Each of a drone's two tail panels is carried on a pair of 4 mm carbon rods that reach 87.7 mm into it from the root. This rib sits 82 mm out and passes the rods' load into the panel's thin skins; a root rib does the same at the inner end. In flight it sees about 23 N square to the panel, shared by the rods. Take the front rod's axis, on the chord plane, as datum: the second rod is 22 mm behind it. A spanwise web closes the nose 13.4 mm ahead, and another closes the rear 44.3 mm behind. The skins' inner faces are 7.2 mm apart at both rods. Both rods have to go right through. With two in every aircraft, we need 400 a year.

At the rods the panel is only 7.2 mm deep inside, so there is little room round a 4 mm rod. That rules out bosses or bushes. A flat rib with plain bonded holes is what fits, and birch plywood bonds to both carbon and plastic.

The holes are 4.1 mm, for a thin glue line. About 1.3 mm of wood is left above and below each. This is enough because the skins lie directly against the rib's edges and take the load there. Even if one rod carried 17 N of the 23 N, the bearing pressure on 4 × 2 mm would be 2 MPa.

So 2 mm plywood will do, which keeps mass off the tail. The outline follows the skins with a glue gap of about 0.2 mm and ends 0.1 mm short of the webs in front and behind, about 57.5 mm in all.

The model, in FreeCAD:

```python
"""Tail middle rib. x points forward from the leading edge at the panel's root, y up from the chord plane; the front rod's axis is at x = -40, y = 0."""

import math
import FreeCAD as App
import Part
from FreeCAD import Vector

BOND = 0.1  # glue gap of flat joints
FIT = 0.18  # glue gap between a shell and what is bonded into it
SEAM = 0.6
PLY_MID = 2
PLY_THIN = 1.5


class Panel:
    def __init__(self, span, root, tip, sweep, thick, camber, edge, wall, hinge):
        self.span = span
        self.root = root
        self.tip = tip
        self.sweep = sweep
        self.thick = thick
        self.camber = camber
        self.edge = edge
        self.wall = wall
        self.hinge = hinge


TAIL = Panel(254, 105, 75, 61, 0.09, 0, 0.7, 0.7, 0.70)
TAPE_T = 0.2
NOSE_F = 0.06
TAIL_RODS = (-40, -62)
TAIL_ROD_D = 4
TAIL_RIB = 82


def steps(a, b, count):
    return [a + (b - a) * k / count for k in range(count + 1)]


def curve(points):
    spline = Part.BSplineCurve()
    spline.interpolate(Points=points, Parameters=[float(k) for k in range(len(points))])
    return spline.toShape()


def chord(panel, s):
    return panel.root + (panel.tip - panel.root) * s / panel.span


def skin_point(panel, s, f, side, inset=0):
    """The point at the fraction f of the chord, s from the root, on the upper (1) or lower (-1) skin; NACA four-digit sections."""
    def raw(f):
        half = 5 * panel.thick * (0.2969 * math.sqrt(f) - 0.126 * f - 0.3516 * f ** 2 + 0.2843 * f ** 3 - 0.1036 * f ** 4)
        mean = panel.camber * ((0.8 * f - f * f) / 0.16 if f < 0.4 else (0.2 + 0.8 * f - f * f) / 0.36)
        return Vector(-panel.sweep * s / panel.span - f * chord(panel, s), chord(panel, s) * (mean + side * half) + side * panel.edge * f, 0)
    along = raw(f + 1e-6) - raw(max(f - 1e-6, 0))
    along.normalize()
    return raw(f) - Vector(along.y, -along.x, 0) * (side * inset)


def skin_line(panel, s, side, inset, start, end):
    """Points along a skin from nose to tail, between two fractions of the chord."""
    a, b = math.sqrt(start), math.sqrt(end)
    return [skin_point(panel, s, (a + (b - a) * t ** 1.25) ** 2, side, inset) for t in steps(0, 1, 18)]


def rib_face(panel, s, start, end, thick):
    """The room between the skins, for a rib that is so thick and lies outboard of s."""
    inset = panel.wall + FIT + thick * panel.sweep / panel.span * 0.1
    upper, lower = (skin_line(panel, s + thick / 2, side, inset, start, end) for side in (1, -1))
    return Part.Face(Part.Wire([
        curve(upper),
        Part.makeLine(upper[-1], lower[-1]),
        curve(lower[::-1]),
        Part.makeLine(lower[0], upper[0]),
    ]))


def round_face(x, y, d):
    return Part.Face(Part.Wire(Part.makeCircle(d / 2, Vector(x, y, 0))))


def flat(face, thick, *holes):
    plate = face.cut(list(holes))
    return plate.translated(Vector(0, 0, -thick / 2)).extrude(Vector(0, 0, thick))


def patch(x, y):
    """A rectangle between two x and two y."""
    (x0, x1), (y0, y1) = sorted(x), sorted(y)
    corners = [(x0, y0), (x1, y0), (x1, y1), (x0, y1), (x0, y0)]
    return Part.Face(Part.makePolygon([Vector(px, py, 0) for px, py in corners]))


def behind_nose(panel, s):
    """What a rib gives up to the nose web."""
    return patch((10, skin_point(panel, s, NOSE_F, 1).x - PLY_THIN / 2 - BOND), (-30, 30))


def ahead_of_web(panel, s):
    """All that lies behind the front face of the web that closes a panel at its hinge."""
    hinge_x = skin_point(panel, s, panel.hinge, 1, -TAPE_T / 2).x
    return patch((hinge_x + SEAM + PLY_THIN + BOND, -300), (-30, 30))


def tail_rib(s, *cuts):
    return flat(rib_face(TAIL, s, 0.04, 0.8, PLY_MID), PLY_MID, ahead_of_web(TAIL, s), *cuts, *(round_face(x, 0, TAIL_ROD_D + BOND) for x in TAIL_RODS))


result = tail_rib(TAIL_RIB, behind_nose(TAIL, TAIL_RIB + PLY_MID))
Part.show(result)
```
